To tension a robot's track, its front idler slides along a slot 12.3 mm wide in a 2.5 mm side plate and is then clamped by an M4 axle screw with about 1,900 N; this part guides it in the slot and holds it off the plate. From the plate's outer face it is 8 mm to the inner ring of the idler's bearing, 4 mm in bore and 5.6 mm outside, and turning screw heads sweep the space beyond 6 mm, outside a radius of 8.25 mm. The track pulls with up to 52 N at 25 mm from the plate, and 2,000 parts are needed a year.

Guiding and clamping need two diameters. A 12.1 mm spigot slides in the slot with 0.2 mm of play. It is 2.2 mm long, shorter than the plate is thick, so it stays 0.3 mm short of whatever lies behind, and the plate takes the clamping force.

Above it is a foot 18 mm across, which bears on both sides of the slot. The two strips it covers measure at least 52 mm², so the clamping pressure stays near 1,900 / 52 = 37 MPa.

The foot is 3 mm thick and ends 3 mm short of the turning screw heads. From there a cone runs to a nose 5.6 mm across and 1 mm long, which touches only the bearing's inner ring.

With a chamfered 4.1 mm bore the nose has 7.3 mm² and sees 260 MPa from clamping, and 52 N x 17 mm of bending adds about 100, so the material is 7075-T6. The part is turned and drilled from 19 mm bar, and its other end faced in a second set-up.

The part in FreeCAD (millimetres):

```python
"""Idler spacer."""

import FreeCAD as App
import Part
from FreeCAD import Vector

SHEET = 2  # thickness of the idler's two discs, which hold its bearings
PLATE = 2.5  # thickness of a side plate
PLATE_IN = 125  # inner face of a side plate
PLATE_OUT = PLATE_IN + PLATE
TRACK_X = 152.5  # middle of a track
LEAD_IN = 0.3
WIDE_PILLAR = 28
BEARING_FLANGE = 1
SLEEVE_BORE = 4.1
NOSE_D = 5.6
NOSE_L = 1
FOOT = 3
IDLER_FOOT_D = 18
IDLER_SPIGOT = 2.2
BOSS_HOLE = 12.3


def spacer_length(pillar):
    return TRACK_X - pillar / 2 - SHEET - BEARING_FLANGE - PLATE_OUT


def idler_spacer_profile():
    """The spigot slides in the plate's slot, and the foot bears on both sides of it."""
    length, spigot = spacer_length(WIDE_PILLAR), BOSS_HOLE / 2 - 0.1
    return [(spigot - 0.4, -IDLER_SPIGOT), (spigot, 0.4 - IDLER_SPIGOT), (spigot, 0), (IDLER_FOOT_D / 2, 0), (IDLER_FOOT_D / 2, FOOT),
            (NOSE_D / 2, length - NOSE_L), (NOSE_D / 2, length)]


profile = idler_spacer_profile()
bore = SLEEVE_BORE / 2
bottom, top = profile[0][1], profile[-1][1]

# the bore's lead-in chamfers are part of the profile
points = [(bore, bottom + LEAD_IN), (bore + LEAD_IN, bottom), *profile, (bore + LEAD_IN, top), (bore, top - LEAD_IN)]
outline = Part.makePolygon([Vector(x, 0, z) for x, z in points + points[:1]])
result = Part.Face(outline).revolve(Vector(0, 0, 0), Vector(0, 0, 1), 360)

Part.show(result)
```
